- Holds the stator and rear shaft bearing of a robot joint's motor, inside a cast arm housing.
- Datum: the casting's joint face, z = 0, on the joint's axis; z points out of the casting.
- Casting: bore 104 mm, 12 mm deep; eight M5 threads on a 132 mm circle, every 30° except at 0, 90, 180 and 270°; a 6 mm dowel at 15°.
- Stator: 95 mm outside, z = −26 to 2, bonded. The rotor inside has an air gap of 0.5 mm.
- Bearing: 42 x 7 mm, z = −35 to −28.
- In front: a cover with a 95 mm spigot, held before fitting by four M5 screws at the angles left free.
- Behind, at z = −37: a brake with a 46 mm locating bore and three M3 screws on a 72 mm circle, at 0, 120 and 240°.
- Motor leads, 5 mm thick, leave at radius 38, 90°.
- The joint's 484 Nm peak passes through the bolted faces.
- 300 a year.

With a 0.5 mm air gap, the stator and bearing seats must share one axis. I turn both in one chucking from 6061-T6 bar, which also carries the motor's heat to the casting. A casting would need the same cuts and a pattern besides.

The part is a cup with a flange of 142 x 7 mm. Between the 95 mm stator bore and the casting's bore there is room for a wall of about 4.5 mm. Only the front 11 mm fits the bore closely; the rest is 1 mm smaller, so it slides in easily.

The 9 mm rear wall holds the bearing, with 0.3 mm behind it so that the shaft decides where it sits. A 1.5 mm spigot centres the brake.

Eight flange holes pass the screws into the casting. The other four are tapped, so the drive can be assembled and run on the bench. A 6 mm hole passes the leads.

The model, in FreeCAD:

```python
"""Motor housing 32. The cup that holds the stator and the rear bearing. It is piloted in the casting, and pilots the brake."""

import math
import FreeCAD as App
import Part
from FreeCAD import Vector

CLEAR = {3: 3.4, 4: 4.5, 5: 5.5, 6: 6.6, 8: 9.0, 10: 11.0, 12: 14.0}
LEAD_IN = 0.5
PILOT_PLAY = 0.04  # on the diameter, taken off the spigot; bonded seats have the same
CASTING_PLAY = 0.06  # likewise, in the milled bores of the castings
BEARING_PLAY = 0.02
DOWEL_PLAY = 0.03
BEARING_WIDTH = 7
REAR_WALL = 9
TAIL_SPIGOT = 1.5
MOTOR_SOCKET_ANGLE = 90
BRAKE_SCREWS = (0, 120, 240)
END_FLOAT = 0.3  # behind the rear bearing, which is bonded where the stack puts it

# One size of cartridge, with the levels of its stack worked out.
BALL_D = 42
SOCKET_R = 38
LEAD_HOLE = 6
D = 142
CIRCLE = 132
SCREWS = 12
SCREW = 5
FLANGE = 7
WALL = 12
CAN = 104
STATOR = 95
STATOR_LENGTH = 28
DOWEL = 6
BRAKE = 80
STATOR_Z = FLANGE - 5 - STATOR_LENGTH
FLOOR_Z = STATOR_Z - 2
REAR_Z = FLOOR_Z - REAR_WALL


def polar(r, angles):
    return [(r * math.cos(math.radians(a)), r * math.sin(math.radians(a))) for a in angles]


def spaced(count, first=0):
    return [first + 360 * k / count for k in range(count)]


def broken(points, size=LEAD_IN):
    """A turned outline (radius, z), anticlockwise, with a lead-in on each square outside corner."""
    corners = [Vector(r, 0, z) for r, z in points]
    out = []
    for before, here, after in zip(corners[-1:] + corners[:-1], corners, corners[1:] + corners[:1]):
        a, b = here - before, after - here
        shortest = min(a.Length, b.Length)
        a.normalize()
        b.normalize()
        if a.x * b.z - a.z * b.x > 0.95 and shortest > 0.9 and here.x > 0:
            c = min(size, shortest / 3)
            out += [here - a * c, here + b * c]
        else:
            out.append(here)
    return out


def turn(points):
    face = Part.Face(Part.makePolygon(points + points[:1]))
    return face.revolve(Vector(0, 0, 0), Vector(0, 0, 1), 360)


def holes(spots, d, bottom, top):
    """Like holes through the wall between two levels."""
    return [Part.makeCylinder(d / 2, top - bottom + 2, Vector(x, y, bottom - 1)) for x, y in spots]


def long_screws():
    """All but four of the bolt circle's screws go into the casting."""
    return polar(CIRCLE / 2, [a for a in spaced(SCREWS) if a % 90])


def short_screws():
    """Those four hold the cartridge together."""
    return polar(CIRCLE / 2, spaced(4))


def port_dowel():
    """Where the dowel that clocks a cartridge stands."""
    return polar(CIRCLE / 2, [180 / SCREWS])


def socket_spot():
    return polar(SOCKET_R, [MOTOR_SOCKET_ANGLE])


def motor_housing_outline():
    seat, can, stator = (BALL_D + BEARING_PLAY) / 2, (CAN - CASTING_PLAY) / 2, STATOR / 2
    shoulder, spigot, end = FLOOR_Z - BEARING_WIDTH - END_FLOAT, (BALL_D + 4 - PILOT_PLAY) / 2, REAR_Z - TAIL_SPIGOT
    return broken([(seat - 2, end), (spigot, end), (spigot, REAR_Z), (can - 0.5, REAR_Z), (can - 0.5, -WALL), (can, -WALL + 1),
                   (can, 0), (D / 2, 0), (D / 2, FLANGE), (stator, FLANGE),
                   (stator, STATOR_Z), (stator - 1.5, STATOR_Z), (stator - 1.5, FLOOR_Z), (seat, FLOOR_Z), (seat, shoulder),
                   (seat - 2, shoulder)])


def motor_housing_holes():
    return (holes(long_screws(), CLEAR[SCREW], 0, FLANGE)
            + holes(short_screws(), SCREW, 0, FLANGE)  # tapped
            + holes(port_dowel(), DOWEL + DOWEL_PLAY, 0, FLANGE)  # reamed
            + holes(polar(BRAKE / 2 - 4, BRAKE_SCREWS), 3, REAR_Z, FLOOR_Z)  # tapped
            + holes(socket_spot(), LEAD_HOLE, REAR_Z, FLOOR_Z))


result = turn(motor_housing_outline()).cut(motor_housing_holes())
Part.show(result)
```
